- Job: hold an electrode's contact pin, enclose its soldered wire joint, and locate the electrode in the tank's ledge. The joint carries 300 V and 300 mA and is sealed for good in poured epoxy.
- Datum: pin's axis, with z = 0 at the underside of the acrylic bar above.
- Pin: M5 x 0.8 stud coming down through the bar to z = −13, with a solder cup in its end.
- Wire: 0.25 mm platinum. It leaves the cup, turns across at z = −15 and goes back up, in a 1 mm sleeve, to a channel in the bar 5 mm from the axis.
- Ledge: z = 0 to −8, with a 16 mm hole on the axis. The electrode must lift out by hand.
- Free space below the ledge: down to z = −55.
- Lifting the lid pulls the pin up with about 3.5 N.
- Meets splashed buffer, detergent and dilute bleach.
- Quantity: 600 a year.

The pin needs a thread and its joint needs a cup for epoxy, so one turned piece does both. It is black acrylic, which cements to the bar, and turning suits a round part at 600 a year.

The outside is 15.7 mm, leaving 0.15 mm all round in the ledge's hole: close enough to locate the electrode, loose enough to lift out.

The upper 10 mm is a web tapped M5. It leaves the last 3 mm of the stud standing in the room below, where the wire comes out of its cup. When the lid is lifted, the thread pulls the cap up against the bar, so the cement isn't peeled.

The room is 12 mm across and 14 mm deep, open at the bottom, and is filled with the cap upside down. Almost 9 mm of epoxy then covers the wire. A 1.5 mm hole, drilled 5 mm off the axis, takes the sleeve up to the bar's channel and keeps 1.75 mm of wall beside the thread.

The part in OpenSCAD (millimetres):

```openscad
// Terminal cap. Cemented under the bar, at z = 0. The pin screws into its web, and the wire's joint lies in the room below.

$fn = 96;

EDGE = 0.5;  // chamfer on turned pieces
WIRE_HOLE = 1.5;
CAP_HOLE = 16;
CAP_H = 24;
CAP_D = CAP_HOLE - 0.3;  // the cap locates the pin in the ledge
// potted room, tapped web, and the wire's hole from the axis
CAP_BORE = 12;
CAP_WEB = 10;
CAP_WIRE = 5;
STUD_M = 5;

eps = 0.01;

// A half section of [radius, z] points, turned about z.
module turned(points) {
    rotate_extrude()
        polygon(points);
}

r = CAP_D / 2;

difference() {
    turned([
        [STUD_M / 2, 0],
        [r, 0],
        [r, EDGE - CAP_H],
        [r - EDGE, -CAP_H],
        [CAP_BORE / 2, -CAP_H],
        [CAP_BORE / 2, -CAP_WEB],
        [STUD_M / 2, -CAP_WEB]
    ]);
    translate([-CAP_WIRE, 0, -CAP_WEB - eps])
        cylinder(h = CAP_WEB + 2 * eps, d = WIRE_HOLE);
}
```
